The brush roller of a floor scrubber is driven from one end, and its drive shaft needs a bearing housing that fits inside the roller.

Datum: the inner face of a 2 mm steel leg, z toward the roller. The leg has a 19 mm hole on the axis and three 3.4 mm holes on a 36 mm circle, for M3 × 5 screws from outside. The shaft runs in two 608 bearings (8 × 22 × 7). The belt pulls at z −10.5, with up to 175 N.

The roller's end face stands at z 5 and creeps 1.1 mm closer when warm. Its bore is 30 mm wide and ends at z 35.5. Magnets on the leg leave a circle of 46 mm free. The place is wet, and 2,000 are needed a year.

The bearings should stand as far apart as the roller's bore allows. The housing is 33 mm long, which puts their middles 26 mm apart and leaves 2.5 mm before the bore's end, more than the roller creeps. The outer bearing then carries 175 × 40 / 26 = 269 N at the belt's peak.

It is turned from 303 stainless, which machines freely and stands the water. The body is 28 mm across: 1 mm clear of the roller all round, and 3 mm of wall over each bearing. Both seats are M7, 7 mm deep, and a 19 mm bore between them leaves shoulders of 1.5 mm.

The flange is 43 mm across and 3 mm thick. That is exactly what an M3 × 5 screw reaches through the leg, and it leaves 0.9 mm to the warm roller.

The part in CadQuery (millimetres):

```python
"""Spindle. Holds the drive shaft's two 608 bearings, inside the roller's end."""

import cadquery as cq

SPINDLE_D = 28
SPINDLE_L = 33
SPINDLE_PCD = 36
SPINDLE_FLANGE = 43
SPINDLE_FLANGE_T = 3
SPINDLE_BORE = 19
BEARING = (8, 22, 7)
BEARING_GRIP = 0.01

r, end, seat, width = SPINDLE_D / 2, SPINDLE_L, (BEARING[1] - BEARING_GRIP) / 2, BEARING[2]
bore = SPINDLE_BORE / 2

# (radius, z) points: up the outside, then down through the bearing seats and bore
profile = [
    (seat + 0.4, 0),
    (SPINDLE_FLANGE / 2, 0),
    (SPINDLE_FLANGE / 2, SPINDLE_FLANGE_T),
    (r, SPINDLE_FLANGE_T),
    (r, end - 1),
    (r - 1, end),
    (seat + 0.4, end),
    (seat, end - 0.4),
    (seat, end - width),
    (bore, end - width),
    (bore, width),
    (seat, width),
    (seat, 0.4),
]

result = (
    cq.Workplane("XZ")
    .polyline(profile)
    .close()
    .revolve(360, (0, 0), (0, 1))
    .copyWorkplane(cq.Workplane("XY"))
    .polarArray(SPINDLE_PCD / 2, -90, 360, 3)
    .circle(3 / 2)
    .cutBlind(SPINDLE_FLANGE_T)
)
```
